- Pressure-hull section of a small underwater vehicle; carries sail, keel pod and ports.
- Datum: front seam x = 0, hull axis; angles from port over the top. Aft seam x = 305. Skin Ø230, flush.
- Neighbours' 35 mm spigots: Ø214, O-rings 21 and 28.5 from the seam; Ø215.8 over the first 14.
- Front lock: 3 mm cord 6 from the seam, fed from below; clasp 40 × 12 × 3 on top, M4 at x = 11.
- Aft: M5 countersunk screws 11 from the seam at -60, -5, 30, 60, 120, 150, 185, 240°; Ø3 pin, 18 proud, 111.5 below axis.
- Top: M5 at x = 160 and 206, y = ±16; M10 connectors at 76, 104, 132, 184.
- Bottom: M5 at (122, ±18), (205, 0); M10 at 142.
- M16 × 1.5 plugs: x = 179 at -2, 43, 137°.
- Chassis on Ø199.2 skids enters from aft.
- 3 MPa seawater outside; 12 a year.

Every port and blind screw falls between x = 76 and 206, so I leave one thick land there, Ø200 from x = 56 to 211. Its 15 mm wall holds M5 threads 9.8 deep without breaking through. The skids have 0.4 mm a side, and a 30° ramp at the aft end leads them in.

Outside the land the bore is the Ø214 socket, with an 8 mm wall: 3 × 115 / 8 = 43 MPa, low for 6061-T6. Each mouth opens to Ø216 for 14.5 mm, so the O-rings pass the cord groove and screw holes without touching them.

Each port has a flat spot face with an O-ring groove around its thread, since the skin is curved. The pin's hole is flared to find it. Notches and Ø6 holes at both seams let a lever or draw tool overcome the O-rings.

It is turned from thick tube, then milled and drilled in a jig, hard anodised and painted. Threads and countersinks are masked bare, since the screws at both seams bond the tube to its neighbours, and so to the anode in the tail.

The model, in CadQuery:

```python
"""Navigation tube."""

import math
import cadquery as cq

COARSE = {3: 0.5, 4: 0.7, 5: 0.8, 6: 1, 8: 1.25, 10: 1.5}
CLEAR = {3: 3.4, 4: 4.5, 5: 5.5, 6: 6.6}
SUNK_HEAD = 2.24  # ISO 10642: head over thread
OVER = 1.5


def tan(degrees):
    return math.tan(math.radians(degrees))


def radial(x, angle, r=0, side=0):
    """A place at station x whose Z points out of the hull; the angle counts from port over the top."""
    return cq.Location((x, 0, 0), (1, 0, 0), 90 - angle) * cq.Location((0, side, r))


def aft(x, y=0, z=0):
    """A place whose Z points aft, with X to starboard and Y up."""
    return cq.Location(cq.Plane((x, y, z), (0, 1, 0), (1, 0, 0)))


def skin_z(y, r=None):
    """Height of the hull's skin at y from its centre plane."""
    return math.sqrt((r or HULL_R) ** 2 - y * y)


HULL_R = 115
NAV_L = 305
LAND_R, RAMP = 100, 30  # the land stiffens the tube and takes the blind holes, and a ramp leads the skids onto it
LAND_FROM, LAND_TO = 56, 211
SOCKET_R = 107  # Ø214 H8
MOUTH_R = 108
MOUTH_L = 14.5
MOUTH_RAMP = 3
EDGE = 0.5
SEAM_SCREW_X, SEAM_SCREW_SUNK = 11, 0.2
SEAM_ANGLES = (-60, -5, 30, 60, 120, 150, 185, 240)  # screws close the aft seam
CORD_X = 6
CORD_GROOVE = 3.2
CLASP_L = 40
CLASP_W = 12
CLASP_T = 3
PRY_ANGLES, DRAW_HOLE = (110, 290), 6  # notches to lever a seam open, and holes for the hooks of a draw tool
CLOCK_Z, CLOCK_PIN_L, CLOCK_SEAT = -111.5, 24, 6  # a dowel in a flared hole clocks the tail seam
PORT_R, BIG_PORT_R = 114.3, 113.3  # spot faces of the M10 and M16 ports
# ISO 3601 face glands for outside pressure: a land parts ring and thread
PORT_GLAND, BIG_PORT_GLAND = (13, 2.1, 1.15), (20, 2.8, 1.5)  # bore, width, depth
PLUG_THREAD, PLUG_PITCH = 16, 1.5
SKIN_THREAD = 9.8

SAIL_SCREWS = [(x, y) for x in (160, 206) for y in (-16, 16)]  # clear of the antennas and strobe on the sail, which go on first
POD_SCREWS = [(122, -18), (122, 18), (205, 0)]
SAIL, POD = radial(0, 90), radial(0, 270)
CAMERA_PORT_X = 142
NAV_PORTS = [radial(x, 90, PORT_R) for x in (76, 104, 132, 184)] + [radial(CAMERA_PORT_X, 270, PORT_R)]  # one for each of the sail's three antennas and its strobe, and one for the camera in the keel pod
SWITCH_PORT, TEST_PORT, CHARGE_PORT = (radial(179, angle, BIG_PORT_R) for angle in (43, 137, -2))
BIG_PORTS = [SWITCH_PORT, TEST_PORT, CHARGE_PORT]


def cut_at(body, tool, places):
    """Cut the tool out of the body at each place."""
    for place in places:
        body = body.cut(cq.Workplane(obj=tool.val().moved(place)))
    return body


def through_hole(d, depth):
    return cq.Workplane("XY", origin=(0, 0, -depth)).circle(d / 2).extrude(depth + OVER)


def turned_hole(points):
    """The room of a hole from its half section of (radius, height)."""
    return cq.Workplane("XZ").polyline(points).close().revolve(360, (0, 0, 0), (0, 1, 0))


def slot(length, width, depth):
    """Round-ended, along the X of its place and down from it."""
    return cq.Workplane("XY").slot2D(length, width).extrude(-depth)


# the tube: a socket at each end, and a land with a ramp between them
outside = [(0, HULL_R - EDGE), (EDGE, HULL_R), (NAV_L - EDGE, HULL_R), (NAV_L, HULL_R - EDGE)]
inside = [
    (0, MOUTH_R + EDGE),
    (2, MOUTH_R),
    (CORD_X - CORD_GROOVE / 2, MOUTH_R),
    (CORD_X - CORD_GROOVE / 2, MOUTH_R + CORD_GROOVE / 2),
    (CORD_X + CORD_GROOVE / 2, MOUTH_R + CORD_GROOVE / 2),
    (CORD_X + CORD_GROOVE / 2, MOUTH_R),
    (MOUTH_L, MOUTH_R),
    (MOUTH_L + MOUTH_RAMP, SOCKET_R),
    (LAND_FROM, SOCKET_R),
    (LAND_FROM, LAND_R),
    (LAND_TO, LAND_R),
    (LAND_TO + (SOCKET_R - LAND_R) / tan(RAMP), SOCKET_R),
    (NAV_L - MOUTH_L - MOUTH_RAMP, SOCKET_R),
    (NAV_L - MOUTH_L, MOUTH_R),
    (NAV_L - 2, MOUTH_R),
    (NAV_L, MOUTH_R + EDGE),
]
piece = cq.Workplane("XY").polyline(outside + inside[::-1]).close().revolve(360, (0, 0, 0), (1, 0, 0))

# spot faces of the ports, with their glands
for ports, face, spot, (bore, width, depth) in (
    (NAV_PORTS, PORT_R, 21, PORT_GLAND),
    (BIG_PORTS, BIG_PORT_R, 35, BIG_PORT_GLAND),
):
    piece = cut_at(piece, cq.Workplane("XY").circle(spot / 2).extrude(HULL_R - face), ports)
    ring = cq.Workplane("XY").circle(bore / 2 + width).circle(bore / 2).extrude(-depth)
    piece = cut_at(piece, ring, ports)

# pry notches, the cord's feed and the clasp's seat
across = cq.Location((0, 0, 0), (0, 0, 1), 90)
piece = cut_at(piece, slot(16, 5, 8), [radial(x, angle, HULL_R) * across for x in (NAV_L, 0) for angle in PRY_ANGLES])
piece = cut_at(piece, slot(24, 4, 8), [radial(CORD_X, 270, HULL_R) * across])
piece = cut_at(piece, slot(CLASP_L, CLASP_W, CLASP_T), [radial(0, 90, HULL_R)])

# countersunk screws of the aft seam
screw_r, head_r = CLEAR[5] / 2, (5 * SUNK_HEAD + 2 * SEAM_SCREW_SUNK) / 2
seam_hole = turned_hole([(0, -9), (screw_r, -9), (screw_r, screw_r - head_r), (head_r, 0), (head_r, OVER), (0, OVER)])
piece = cut_at(piece, seam_hole, [radial(NAV_L - SEAM_SCREW_X, angle, HULL_R) for angle in SEAM_ANGLES])

# holes for the draw tool, and the clasp's thread
draw_places = [radial(x, angle, HULL_R) for x in (NAV_L - SEAM_SCREW_X, SEAM_SCREW_X) for angle in PRY_ANGLES]
piece = cut_at(piece, through_hole(DRAW_HOLE, 9), draw_places)
clasp_hole = through_hole(4, HULL_R - CLASP_T - MOUTH_R + 4 * COARSE[4])
piece = cut_at(piece, clasp_hole, [radial(SEAM_SCREW_X, 90, HULL_R - CLASP_T)])

# blind threads for the sail and the keel pod
drill_r = (5 - COARSE[5]) / 2
drill_depth = SKIN_THREAD + 1.75 * COARSE[5]
skin_hole = turned_hole([
    (0, -drill_depth - 0.6 * drill_r),
    (drill_r, -drill_depth),
    (drill_r, -SKIN_THREAD),
    (5 / 2, -SKIN_THREAD),
    (5 / 2, OVER),
    (0, OVER),
])
skin_places = [shell * cq.Location((x, y, skin_z(y))) for shell, spots in ((SAIL, SAIL_SCREWS), (POD, POD_SCREWS)) for x, y in spots]
piece = cut_at(piece, skin_hole, skin_places)

# threads of the ports
piece = cut_at(piece, through_hole(10, 15 + 4 * COARSE[10]), NAV_PORTS)
piece = cut_at(piece, through_hole(PLUG_THREAD, 14 + 4 * PLUG_PITCH), BIG_PORTS)

# the clocking dowel's flared hole
clock_r, flare_r = 3.2 / 2, 5.2 / 2
clock_depth = CLOCK_PIN_L - CLOCK_SEAT + 1
clock_hole = turned_hole([
    (0, -clock_depth - 0.6 * clock_r),
    (clock_r, -clock_depth),
    (clock_r, clock_r - flare_r),
    (flare_r, 0),
    (flare_r, OVER),
    (0, OVER),
])
piece = cut_at(piece, clock_hole, [aft(NAV_L, 0, CLOCK_Z)])

result = piece
```
